The lid closes a motor's aluminium terminal box against splashing water and dust and must be earthed through the box, as live terminals lie 3 mm below the rim. The rim is 68 x 111 mm, with four M5 threads at 27.5 mm and 48.5 mm from its middle. A 1.5 mm flat gasket lies on it and should be squeezed to 1.2 mm. Pan-head screws, 9.5 mm across and 3.7 mm high, with 0.5 mm spring washers, should not stand proud, since slings and sleeves pass over the box. Up to 25 mm is free above the rim. Yearly need: 2,000.

Sunk corners, a hollow underside and small lands make this a casting; from plate, each would be a milling job. It is pressure die cast in A380, then only drilled and painted.

Four lands, 8.5 mm across and 1.2 mm high, stand on the rim round the screws. They set the gasket's squeeze and, kept free of paint, earth the lid.

The lid is 10 mm high, and its edge is 3.5 mm thick before it slopes in. At the screws the top is sunk to that 3.5 mm level in pockets 16 mm wide at the floor. Washer and head then end at 7.7 mm, 2.3 mm below the top.

The underside is hollowed to leave a 2.5 mm wall, which saves metal and gives the terminals 7.5 mm more room. A flat band 4.5 mm wide is left along the edge to press on the gasket. The holes are 5.5 mm.

The model, in CadQuery:

```python
"""Box lid. z = 0 is its underside; the lands reach down to the box's rim at z = -1.2."""

import cadquery as cq

CLEARANCE = {3: 3.4, 4: 4.5, 5: 5.5, 6: 6.6, 8: 9}
GAP = 1.2
LAND_D = 8.5  # the seat round a cover's screw; the gasket passes inside it
LID_WALL = 2.5
BOX_TOP_W, BOX_TOP_L = 68, 111
LID_SCREWS = (27.5, 48.5)
BOX_LID_H, BOX_LID_RIM, BOX_LID_SLOPE, BOX_LID_POCKET = 10, 3.5, 4.5, (8, 11)
QUARTERS = [(1, 1), (-1, 1), (-1, -1), (1, -1)]


def four(x, y):
    return [(i * x, j * y) for i, j in QUARTERS]


def cones(points, bottom, top, height, z=0):
    """Upright cones at points, standing on level z."""
    cone = cq.Solid.makeCone(bottom, top, height, cq.Vector(0, 0, z))
    return cq.Workplane("XY").pushPoints(points).eachpoint(lambda loc: cone.moved(loc))


def lid_blank(rim_outline, screws, height, rim, slope, pocket, gap):
    """A shallow die-cast lid with a bevelled edge and sunk corners; rim_outline(inset, z) is its outline."""
    land, grow = 4.5, (pocket[1] - pocket[0]) / (height - rim)
    points = four(*screws)
    # hollow underside
    hollow = (
        cq.Workplane("XY")
        .placeSketch(rim_outline(land, 0), rim_outline(slope + 1.5, height - LID_WALL))
        .loft(ruled=True)
        .cut(cones(points, pocket[0] + 1.5, pocket[1] + 2, height - LID_WALL))
    )
    return (
        cq.Workplane("XY")
        .placeSketch(rim_outline(0, 0), rim_outline(0.1, rim), rim_outline(slope, height))
        .loft(ruled=True)
        .cut(cones(points, pocket[0], pocket[1] + grow, height - rim + 1, rim))
        .cut(hollow)
        .union(cones(points, LAND_D / 2 - 0.1, LAND_D / 2, gap, -gap))  # lands
    )


def box_outline(width, length, radius):
    return cq.Sketch().rect(width, length).vertices().fillet(radius).reset()


def box_lid_rim(inset, z):
    outline = box_outline(BOX_TOP_W - 2 * inset, BOX_TOP_L - 2 * inset, 4 - inset / 2)
    return outline.moved(cq.Location(cq.Vector(0, 0, z)))


def box_lid_casting():
    return lid_blank(box_lid_rim, LID_SCREWS, BOX_LID_H, BOX_LID_RIM, BOX_LID_SLOPE, BOX_LID_POCKET, GAP)


screw_holes = (
    cq.Workplane("XY")
    .pushPoints(four(*LID_SCREWS))
    .circle(CLEARANCE[5] / 2)
    .extrude(BOX_LID_H, both=True)
)

result = box_lid_casting().cut(screw_holes)
```
